A flat outdoor electronics station is closed from below by this part, which also cools it. Positions are in mm from the middle of the housing's underside, z up.
- It lies in a recess 286 × 196 mm, R6.5, 1.5 mm deep, and must not stand out of it.
- Eight 2.9 mm screws hold it at x -137.5, -64, 9.5 and 137.5, y ±92.5.
- A 17 mm square chip at -32.5/-35, its face at z 4, gives off 1.5 W. A soft pad, 15 × 15 × 3 mm and 5 W/mK, lies between.
- A power board above x -139.5 to -97.5, y -78 to 70 needs outside air.
- Four 16 mm rubber feet are glued on at ±134/±81. The housing's side walls bear on this part at x ±142. A leaning hand puts about 65 N on one foot.
- Damp air; 200 a year.

Aluminium sheet both closes the housing and spreads the chip's heat. At 1.5 mm it fills the recess flush and squeezes the soft pad from 3 to 2.5 mm. The pad then costs 1.5 × 0.0025 / (5 × 0.000225) = 3.3 K.

A foot's 65 N acts 8 mm from the wall. Over a 16 mm wide strip that is 6 × 65 × 8 / (16 × 1.5²) = 87 MPa, under half of what 5052-H32 bears before it yields.

The sheet stays flat, so laser cutting gives the whole form. It has 0.3 mm of play all round, and 3.4 mm screw holes take up the housing's tolerance. Two fields of seven slots, each 30 × 2 mm, lie under the power board's inner edge and open about 830 mm² to the air. Brushing and a 15 µm anodised layer protect the surface.

The part in FreeCAD (millimetres):

```python
"""Bottom cover."""

import math

import FreeCAD as App
import Part
from FreeCAD import Vector

HOUSING_W = 290
HOUSING_D = 200
COVER_T, COVER_RIM, COVER_RADIUS, COVER_PLAY, COVER_HOLE = 1.5, 2, 6.5, 0.3, 3.4
LUGS = [(x, y) for x in (-137.5, -64, 9.5, 137.5) for y in (-92.5, 92.5)]
VENT_L, VENT_W, VENT_PITCH, VENT_COUNT, VENT_FIELDS = 30, 2, 6, 7, [(-98, 30), (-98, -40)]


def housing_outline(inset):
    """The housing's plan, inset, its corners rounded for the cutter."""
    radius = COVER_RADIUS + COVER_RIM - inset
    x = HOUSING_W / 2 - inset - radius
    y = HOUSING_D / 2 - inset - radius
    arcs = []
    for i, (cx, cy) in enumerate([(x, y), (-x, y), (-x, -y), (x, -y)]):
        circle = Part.Circle(Vector(cx, cy, 0), Vector(0, 0, 1), radius)
        arcs.append(Part.Arc(circle, i * math.pi / 2, (i + 1) * math.pi / 2))
    edges = []
    for i, arc in enumerate(arcs):
        edges.append(Part.LineSegment(arcs[i - 1].EndPoint, arc.StartPoint).toShape())
        edges.append(arc.toShape())
    return Part.Face(Part.Wire(edges))


def vent_slot(x, y):
    r = VENT_W / 2
    h = VENT_L / 2 - r
    edges = [
        Part.LineSegment(Vector(x + r, y - h, 0), Vector(x + r, y + h, 0)).toShape(),
        Part.Arc(Vector(x + r, y + h, 0), Vector(x, y + h + r, 0), Vector(x - r, y + h, 0)).toShape(),
        Part.LineSegment(Vector(x - r, y + h, 0), Vector(x - r, y - h, 0)).toShape(),
        Part.Arc(Vector(x - r, y - h, 0), Vector(x, y - h - r, 0), Vector(x + r, y - h, 0)).toShape(),
    ]
    return Part.Face(Part.Wire(edges)).extrude(Vector(0, 0, COVER_T))


cover = housing_outline(COVER_RIM + COVER_PLAY).extrude(Vector(0, 0, COVER_T))

cutters = [Part.makeCylinder(COVER_HOLE / 2, COVER_T, Vector(x, y, 0)) for x, y in LUGS]
for x, y in VENT_FIELDS:
    for i in range(VENT_COUNT):
        cutters.append(vent_slot(x + (i - (VENT_COUNT - 1) / 2) * VENT_PITCH, y))

result = cover.cut(cutters)
Part.show(result)
```
